- The face to which users bolt grippers on a small six-axis arm. Tools are changed often.
- Tool side: ISO 9409-1-40-4-M6. That is 50 mm outside, a 25 mm centring recess, four M6 threads on a 40 mm circle and a 6 mm dowel hole on the same circle.
- Arm side, the datum: a gearhead output 32 mm across, with six M3 threads, 5 mm deep, on an 18 mm circle from 0° and two 3 mm dowel holes, 3.3 mm deep, on a 24 mm circle at 30° and 210°.
- The gearhead's fixed housing, 53 mm across, lies 2 mm behind the output's face.
- The tool face may be at most 15 mm ahead of the output's face.
- Peak torque is 19 N m. The payload is 5 kg, centred 100 mm ahead.
- Oil mist and dust. Users need to see the zero position. The arm's fixed mark for it is a groove at 180°, behind the gearhead's housing.
- 300 a year.

The standard fixes the front and the gearhead fixes the back, which leaves the material and the depth. Repeated tool changes wear M6 threads, so I take C45 rather than aluminium. The piece weighs only about 0.17 kg. It is turned, drilled and reamed, then blackened.

The tool face lies 13 mm ahead of the output. The recess is 6 mm deep, which leaves a 7 mm web. M3 × 8 screws sit in it, with their heads below the recess's floor so that the tool's spigot can seat. The M6 threads are 9 mm deep and end inside the metal, so they let no oil through.

At the back, a pilot 1.5 mm deep fits over the 32 mm output and centres the flange. Its rim clears the fixed housing by 0.5 mm.

Two 3 mm dowels take the torque if the screws slip: 19 / (2 × 0.012) = 790 N each, or 112 MPa in shear. A groove at the front edge marks zero.

CAD program (FreeCAD, mm):

```python
"""Tool flange."""

import math
import FreeCAD as App
import Part
from FreeCAD import Vector

HAND = 72
SNUG = 0.02
LEAD_IN = 0.5
TICK_WIDE = 2  # of the zero mark, which lines up with the arm's fixed mark at zero
PITCH = {6: 1}
CLEARANCE = {3: 3.4}
DRILL_POINT = math.tan(math.radians(20))


def polar(r, angle):
    return r * math.cos(math.radians(angle)), r * math.sin(math.radians(angle))


def circle(pcd, n, start=0):
    return tuple(polar(pcd / 2, start + 360 * k / n) for k in range(n))


def spin(profile):
    """Revolves a profile of (radius, height) about the z axis."""
    points = [Vector(r, 0, h) for r, h in profile]
    face = Part.Face(Part.makePolygon(points + points[:1]))
    return face.revolve(Vector(0, 0, 0), Vector(0, 0, 1), 360)


def blind(d, depth, core, end):
    """Profile of a blind hole down from z = 0, with the drilled core that runs on below it."""
    r = d / 2
    return [(0, 0), (r, 0), (r, -depth), (core, -depth), (core, -end), (0, -end - core * DRILL_POINT)]


def tapped(d, depth):
    return blind(d, depth, (d - PITCH[d]) / 2, depth + 2 * PITCH[d])


def reamed(d, depth):
    return blind(d, depth, d / 2 - 0.1, depth + 1)


def cutters(profile, spots, z=0):
    cutter = spin(profile)
    return [cutter.translated(Vector(u, v, z)) for u, v in spots]


# z = 0 is the seat on the gearhead's output
J6_OUT_D, J6_OUT_Z, J6_OUT_PCD, J6_OUT_HOLES = 32, 9, 18, 6
J6_DOWELS = circle(24, 2, 30)
WRIST_DOWEL = (3, 6)
WRIST_NECK_END = 50
TOOL_D, TOOL_RECESS, TOOL_PCD, TOOL_DOWEL = 50, (25, 6), 40, 6  # ISO 9409-1-40-4-M6
TOOL_LONG = HAND - WRIST_NECK_END - J6_OUT_Z
TOOL_FLOOR = TOOL_LONG - TOOL_RECESS[1]
TOOL_GRIP = 3.8

TOOL_FLANGE = [
    (0, 0),
    (J6_OUT_D / 2, 0),
    (J6_OUT_D / 2, -1.5 + 0.3),
    (J6_OUT_D / 2 + 0.3, -1.5),
    (TOOL_D / 2 - LEAD_IN, -1.5),
    (TOOL_D / 2, -1.5 + LEAD_IN),
    (TOOL_D / 2, TOOL_LONG - LEAD_IN),
    (TOOL_D / 2 - LEAD_IN, TOOL_LONG),
    (TOOL_RECESS[0] / 2 + LEAD_IN, TOOL_LONG),
    (TOOL_RECESS[0] / 2, TOOL_LONG - LEAD_IN),
    (TOOL_RECESS[0] / 2, TOOL_FLOOR),
    (0, TOOL_FLOOR),
]

# Tool flange screws: clearance and counterbore
clear, bore = CLEARANCE[3] / 2, 6 / 2
screw_hole = [(0, 0), (clear, 0), (clear, TOOL_GRIP), (bore, TOOL_GRIP), (bore, TOOL_FLOOR), (0, TOOL_FLOOR)]
holes = cutters(screw_hole, circle(J6_OUT_PCD, J6_OUT_HOLES))

# two dowels take J6's torque; their holes go up from the seat
dowel_hole = [(r, -h) for r, h in reamed(WRIST_DOWEL[0] - SNUG, WRIST_DOWEL[1] / 2)]
holes += cutters(dowel_hole, J6_DOWELS)

# Tool screws and tool dowel
holes += cutters(tapped(6, 9), circle(TOOL_PCD, 4, 45), TOOL_LONG)
holes += cutters(reamed(TOOL_DOWEL, 7), ((0, TOOL_PCD / 2),), TOOL_LONG)

# A zero mark: a groove with a round inner end, open at the rim
tick_x, tick_long, tick_deep = 0.2 - TOOL_D / 2, 3, 4
half = TICK_WIDE / 2
a = Vector(tick_x, -half, TOOL_LONG)
b = Vector(tick_x, half, TOOL_LONG)
inner_end = Part.Arc(a, Vector(tick_x + half, 0, TOOL_LONG), b).toShape()
sides = Part.makePolygon([b, b - Vector(tick_long, 0, 0), a - Vector(tick_long, 0, 0), a])
tick = Part.Face(Part.Wire([inner_end] + sides.Edges)).extrude(Vector(0, 0, -tick_deep))

flange = spin(TOOL_FLANGE)
flange = flange.cut(holes)
flange = flange.cut(tick)

result = flange.removeSplitter()
Part.show(result)
```
